A knob shaft turns in an aluminium slide block and needs a bearing at its outer end. Measure from the mouth of the block's bore.

The bore is 12 mm. The shaft is 5.96 mm, ground steel with a pinion on it, 11.7 mm over the teeth, which goes in through the same bore. The pinion's teeth end 16.2 mm in, and your part must keep it there. An M2.5 set screw comes down on the part 3.5 mm in from the mouth. The knob turns 0.2 mm outside the mouth. A hand may push it sideways with 50 N, 22.7 mm out; the shaft's other seat is centred 28.5 mm in. It turns slowly, with a drop of oil now and then. There are two per machine and 120 a year.

The part fills the space between knob and pinion: 16 mm long, flush with the mouth and 0.2 mm short of the teeth. In that place it is both the bearing and the pinion's stop.

A sideways push of 50 N becomes 50 × 51.2 / 20.5 = 125 N on the bush. Over 6 × 16 mm that is 1.3 MPa, light work for phosphor bronze, which also runs well against steel with little oil.

Outside it is 11.97 mm, to slide into the bore by hand. A groove 2.7 mm wide and about 0.5 mm deep lies under the set screw. The screw's tip holds the bush lengthwise there, and any burr it raises stays below the surface, so the bush still comes out. It is turned and reamed from bar in two chuckings.

The model, in build123d:

```python
"""Slide bush. Its axis is Z: the mouth of the block's bore lies at Z = 25, and the bush's end toward the pinion at Z = 9."""

from build123d import *

LEAD_IN = 0.5
SLIDE_W = 50
KNOB_SHAFT_D = 6
BUSH_D = 12
BUSH_START = 9
BUSH_SCREW_Y = 21.5


def strip(x, y):
    """A rectangle from x[0] to x[1] and y[0] to y[1]."""
    with BuildSketch() as s:
        with Locations((sum(x) / 2, sum(y) / 2)):
            Rectangle(abs(x[1] - x[0]), abs(y[1] - y[0]))
    return s.sketch


def half_section(steps, bores=(), edge=LEAD_IN):
    """Half the section of a turned piece, radius along X. Steps and bores are (diameter, from, to); all outer corners get a lead-in."""
    with BuildSketch() as s:
        for rows, mode in ((steps, Mode.ADD), (bores, Mode.SUBTRACT)):
            for d, a, b in rows:
                add(strip((0, d / 2), (a, b)), mode=mode)
        face = s.face()
        for v in face.vertices():
            solid = sum(face.is_inside((v.X + i, v.Y + k, 0)) for i in (-0.01, 0.01) for k in (-0.01, 0.01))
            if v.X > 1e-6 and solid == 1:
                shortest = min(e.length for e in face.edges() if e.distance_to(v) < 1e-6)
                if shortest > 0.2:
                    chamfer(s.vertices().sort_by_distance(v)[0], min(edge, round(0.35 * shortest, 2)))
    return s.sketch


def turn(section):
    revolve(Plane.XZ * section, Axis.Z)


BUSH_GROOVE = (BUSH_D - 1, BUSH_SCREW_Y - 1.35, BUSH_SCREW_Y + 1.35)
SLIDE_BUSH = dict(steps=[(BUSH_D - 0.03, BUSH_START, BUSH_GROOVE[1]), BUSH_GROOVE, (BUSH_D - 0.03, BUSH_GROOVE[2], SLIDE_W / 2)], bores=[(KNOB_SHAFT_D, BUSH_START, SLIDE_W / 2)], edge=0.3)

with BuildPart() as p:
    turn(half_section(**SLIDE_BUSH))

result = p.part
```
